Inside a glider's tail cap sits the latch that holds the balloon's line. This bracket carries all of it. Origin: middle of the dome's base, 12 mm aft of the cap's open end; x aft, y across, z up.

- Cap: a dome, 35 mm inside radius and 53 deep, with two seats at x 20.5, y ±22.5, z −6.5 that face forward and have M2.5 threads. The bracket goes in through the neck ahead of the dome, 33.85 mm in inside radius, where two lugs reach in to y ±29 between z −4 and 4.
- Servo: 23 × 12 mm body, shaft upright at x 1.5, y −4; its ears rest at z −14.3, with 2.2 mm tapping screws at y 15.3 and −12.7. It goes in from the front with its lead on.
- Jaw: underside at z 3, turning on an M3 shoulder screw at x 27.5, y 10. Its finger crosses y 0 to 4 at x 26.5.
- Line cutter: an upright tube, 6.4 mm thick, at x 41.5, y 2; the taut line is bent round its −y side. Its holder hangs from z 1.4 by M2.5 screws at x 34.5, y 15.5 and x 39.5, y 12.5.

A 1.5 mm line with a loop is pushed in from behind, through a slot in the dome 6 mm wide and 14 high about y −2, z 4, and must find its place unseen. It pulls aft with up to 135 N, at −70 °C. Fifty a year.

The servo sits low and forward, the jaw high and aft, and the seats lie between. One sheet bent to a Z joins all three: a lower flange for the servo, an upright web on the seats, and an upper flange for jaw and cutter.

The web lies in front of the seats, so the line's 135 N presses it against the cap, and the two screws have only the tipping to hold. The flanges bent along its edges stiffen it between them.

The upper flange ends in a fork. Its sloping edges guide the loop into a slot 4 mm wide, and the jaw's finger closes across that, leaving 2.3 mm ahead of it for the 1.5 mm line. The lower flange has a window open to the front, so the servo slides in with its lead attached.

The cutter holds the taut line's middle at y −1.95, and the slot's edge holds it at y 0.75, so the line bears on the fork's corner at x 29.5, y 0. Left sharp from the laser, that corner and the slot's edges would chafe it, so that corner and the others inside the fork are rounded to 1 mm and the fork's upper and lower edges to 0.5 mm, and all are polished.

The sheet is 1.52 mm 5052-H32, an alloy that takes a bend radius of its own thickness without cracking. Laser cutting and two bends need no tooling; the fork's edges are filed round and polished by hand, and the web's holes are drilled after bending.

The model, in build123d:

```python
"""Release bracket."""

import math
from build123d import *

ADD, CUT, KEEP = Mode.ADD, Mode.SUBTRACT, Mode.INTERSECT
SERVO_CASE = (-16.7, 6.1)
SERVO_W = 12.2
SERVO_HOLES = (-19.3, 8.7)
PILOT = 1.7
RELEASE_SERVO = (1.5, -4, -14.3)
CRANK = 14
JAW_ARM = 26
JAW_Z = 3
JAW_PIVOT = (RELEASE_SERVO[0] + JAW_ARM, RELEASE_SERVO[1] + CRANK)
BRACKET_T, BRACKET_FRONT, BRACKET_WEB, BRACKET_END, BRACKET_HALF = 1.52, -2.5, 19, 42.5, 26
BRACKET_SCREWS = [(-22.5, -6.5), (22.5, -6.5)]
HOLDER_SCREWS = [(34.5, 15.5), (39.5, 12.5)]


def facing(at, normal, x=None):
    """A place whose z axis is the normal."""
    return Location(Plane(at, x_dir=x, z_dir=normal))


def rounds(places, d, top, bottom, mode=ADD):
    """A boss, or with CUT a hole, on the z axis of each place."""
    with Locations(*[(p if isinstance(p, Location) else Pos(*p)) * Pos(0, 0, (top + bottom) / 2) for p in places]):
        Cylinder(d / 2, abs(top - bottom), mode=mode)


def shape(points, r=0.0, inset=0.0):
    """A flat outline; its corners are rounded only if r is given."""
    area = sum(a[0] * b[1] - b[0] * a[1] for a, b in zip(points, [*points[1:], points[0]]))
    with BuildSketch() as sketch:
        Polygon(*(points if area > 0 else points[::-1]), align=None)
        if inset:
            offset(amount=-inset, kind=Kind.INTERSECTION)
        if r:
            fillet(sketch.vertices(), max(r - inset, 1))
    return sketch.sketch


def prism(sketch, axis, span):
    """The sketch drawn out along an axis; it lies in y z for "x", in x z for "y", in x y for "z"."""
    plane = {"x": Plane.YZ.offset(span[0]), "y": Plane.XZ.offset(-span[0]), "z": Plane.XY.offset(span[0])}[axis]
    way = Vector(*[span[1] - span[0] if a == axis else 0 for a in "xyz"])
    return [Solid.extrude(plane * face, way) for face in sketch.faces()]


RELEASE = Pos(*RELEASE_SERVO) * Rot(0, 0, -90)
BRACKET_TOP = JAW_Z - 0.1
BRACKET_SEATS = [facing((BRACKET_WEB + BRACKET_T, y, z), (-1, 0, 0)) for y, z in BRACKET_SCREWS]


def bracket_holes():
    """(x, y, diameter) in the upper flange."""
    return [(*JAW_PIVOT, 3.2), *[(x, y, 2.7) for x, y in HOLDER_SCREWS]]


BRACKET_FORK = [(35, -11), (35, -4.5), (29.5, 0), (24.2, 0), (24.2, 4), (35.5, 4), (38.5, 8.5), (BRACKET_END, 8.5), (BRACKET_END, 15)]  # it funnels the line's loop into its slot
BRACKET_ROUNDS = (1, 0.5)  # the fork's inner corners, and its upper and lower edges; polished, because the taut line bears on them
BRACKET_WINDOW = (SERVO_W + 0.5, SERVO_CASE[1] - SERVO_CASE[0] + 0.5, RELEASE_SERVO[1] - sum(SERVO_CASE) / 2)  # width, length, middle; open in front

t, low = BRACKET_T, RELEASE_SERVO[2]
with BuildPart() as bracket:
    with BuildSketch(Plane.XZ) as section:
        Polygon((BRACKET_FRONT, low - t), (BRACKET_WEB + t, low - t), (BRACKET_WEB + t, BRACKET_TOP - t), (BRACKET_END, BRACKET_TOP - t), (BRACKET_END, BRACKET_TOP), (BRACKET_WEB, BRACKET_TOP), (BRACKET_WEB, low), (BRACKET_FRONT, low), align=None)
        corners = lambda *points: [v for v in section.vertices() if any(math.dist((v.X, v.Y), p) < 0.01 for p in points)]
        fillet(corners((BRACKET_WEB, low), (BRACKET_WEB + t, BRACKET_TOP - t)), t)
        fillet(corners((BRACKET_WEB + t, low - t), (BRACKET_WEB, BRACKET_TOP)), 2 * t)
    extrude(amount=BRACKET_HALF, both=True)
    flange = BRACKET_WEB + 2 * t + 1
    add(prism(shape([(BRACKET_FRONT, -BRACKET_HALF), (flange, -BRACKET_HALF), *BRACKET_FORK, (flange, BRACKET_HALF), (BRACKET_FRONT, BRACKET_HALF)]), "z", (-20, 5)), mode=KEEP)
    fillet([e for e in bracket.edges().filter_by(Axis.Z) if any(math.dist(((e @ 0).X, (e @ 0).Y), p) < 0.01 for p in BRACKET_FORK[2:7])], BRACKET_ROUNDS[0])
    fillet([e for e in bracket.edges() if (e @ 0.5).X > flange and -5 < (e @ 0.5).Y < 9 and abs((e % 0.5).Z) < 0.5], BRACKET_ROUNDS[1])
    with Locations((RELEASE_SERVO[0], BRACKET_WINDOW[2], low)):
        Box(*BRACKET_WINDOW[:2], 2 * t + 1, mode=CUT)
    rounds([RELEASE * Pos(x, 0, 0) for x in SERVO_HOLES], PILOT, 1, -3, CUT)
    rounds(BRACKET_SEATS, 2.9, 3, -1, CUT)
    for x, y, d in bracket_holes():
        rounds([(x, y, BRACKET_TOP)], d, 1, -3, CUT)

result = bracket.part
```
